On top of a robot's forearm a hose runs round a moving disc. It needs a cover against plates, dust and water from above. No tool for it may cost more than €15,000, at 1,500 a year.

Datum: the front edge of the flat tray underneath, on the middle of its 400 mm width. M5 threads stand 120, 310 and 500 mm back, at ±191. The disc is 270 mm across, and its centre travels between 150 and 530 mm back. Near the front edge, clamp feet reach ±168 at 11 mm height. The tallest fitting is 62 mm. The hose leaves forwards, 126 mm off the middle, and moves about, so that side stays open. The tray runs on to 755 mm, but narrows: on the side where the hose leaves, its edge slants in from 660 mm back, and on the other a 150 mm radius rounds off its corner at 700 mm back.

It must lift off with a hex key.

An injection mould for a cover this long would pass the tool limit. Thermoformed ABS needs only a one-sided tool, so the shape is a simple shell: 3.2 mm sheet, walls leaning 5°, and 24 mm inside radii along the top so the sheet does not thin sharply. It still thins: forming stretches it to about 1.9 times its area inside the rim, so the top and walls come out at about 1.7 mm on average, not at the 3.2 mm drawn. That keeps off dust and water, but a knock from a plate has still to be tried on the first cover.

It is 700 mm long with a flat rim about 19 mm wide along both sides and the rear. That leaves 356 mm inside at the foot, and 9 mm beside the clamp feet at their top edge. The leaning rear wall passes 8 mm behind the disc's upper edge in its last position, and its corners have a 130 mm radius. The rim's own rear corners have a 150 mm radius. Square ones would hang over the tray's edge by up to 62 mm on one side and 16 mm on the other, where they could catch and break. Rounded, the rim lies on the tray and stays about 19 mm wide there too. The height is 135 mm.

The front is trimmed off after forming, which leaves the hose its opening. Six 5.5 mm holes in the rim take M5 screws, with washers to spread their pressure on the plastic.

The part in build123d (millimetres):

```python
"""Hood. X points forward, and Z up from the tray's top; the brief's datum, the middle of the tray's front edge, is at (560, 88, 0)."""

from types import SimpleNamespace as Sizes
from build123d import *

DRAFT = 1.5
CLEARANCE = {3: 3.4, 4: 4.5, 5: 5.5, 6: 6.6, 8: 9, 10: 11, 12: 13.5, 16: 17.5}
CARBIDE_TIP = 0.18
CENTRE = ((0, 0),)
TRAY_X = (-195, 560)
TRAY_Y = (-112, 288)
HOOD_HIGH, HOOD_RIM, HOOD_THICK, HOOD_REAR = 135, 22, 3.2, -140
HOOD_SCREWS = [(x, y) for x in (60, 250, 440) for y in (TRAY_Y[0] + 9, TRAY_Y[1] - 9)]


def top(z, x=0, y=0):
    return Plane((x, y, z), (1, 0, 0), (0, 0, 1))


def front(x, y=0, z=0):
    return Plane((x, y, z), (0, 1, 0), (1, 0, 0))


def spun(at, profile, centre=(0, 0)):
    """A profile of (radius, height) revolved about the plane's normal."""
    face = Face(Wire.make_polygon([(r, 0, z) for r, z in profile]))
    return at.location * Pos(*centre) * Solid.revolve(face, 360, Axis.Z)


def outline(points):
    """A face from corners (x, y) or (x, y, radius)."""
    with BuildSketch() as shape:
        turn = sum(a[0] * b[1] - a[1] * b[0] for a, b in zip(points, [*points[1:], points[0]]))
        Polygon(*[p[:2] for p in points][:: 1 if turn > 0 else -1], align=None)
        for x, y, *radius in points:
            if radius:
                fillet(shape.vertices().sort_by_distance((x, y, 0))[0], radius[0])
    return shape.face()


def pad(at, face, high, draft=DRAFT):
    """A solid that narrows away from the plane."""
    return at.location * Solid.extrude_taper(face, (0, 0, high), draft)


FEATURES = []  # the features of the pieces built so far, with their sizes


def noted(kind, **sizes):
    FEATURES.append(Sizes(kind=kind, **sizes))


def cut(*tools):
    add(list(tools), mode=Mode.SUBTRACT)


def drilled(at, d, depth, points=CENTRE, ream=False, tip=CARBIDE_TIP):
    cut(*[spun(at, [(0, -depth - tip * d), (d / 2, -depth), (d / 2, 0), (0, 0)], p) for p in points])
    noted("ream" if ream else "drill", at=at, d=d, depth=depth, points=points)


def hood_form(grow):
    """The inside of the hood, or its outside if grown by the wall; it runs on past the open front."""
    (y0, y1), rear = (TRAY_Y[0] + HOOD_RIM - grow, TRAY_Y[1] - HOOD_RIM + grow), HOOD_REAR + HOOD_RIM - grow
    with BuildPart() as form:
        add(pad(top(0), outline([(rear, y0, 130 + grow), (TRAY_X[1] + 80, y0, 50), (TRAY_X[1] + 80, y1, 50), (rear, y1, 130 + grow)]), HOOD_HIGH - HOOD_THICK + grow, 5))
        fillet(form.faces().sort_by(Axis.Z)[-1].edges(), 24 + grow)
    return form.part


with BuildPart() as hood:
    # the rim's rear corners are rounded to stay on the tray
    extrude(outline([(HOOD_REAR, TRAY_Y[0], 150), (TRAY_X[1] + 100, TRAY_Y[0]), (TRAY_X[1] + 100, TRAY_Y[1]), (HOOD_REAR, TRAY_Y[1], 150)]), HOOD_THICK, (0, 0, 1))
    add(hood_form(HOOD_THICK))
    fillet(hood.faces().filter_by(Plane.XY).sort_by(Axis.Z)[1].inner_wires()[0].edges(), 2)
    cut(hood_form(0))
    split(bisect_by=front(TRAY_X[1]), keep=Keep.BOTTOM)
    drilled(top(HOOD_THICK), CLEARANCE[5], HOOD_THICK + 1, HOOD_SCREWS)

result = hood.part
```
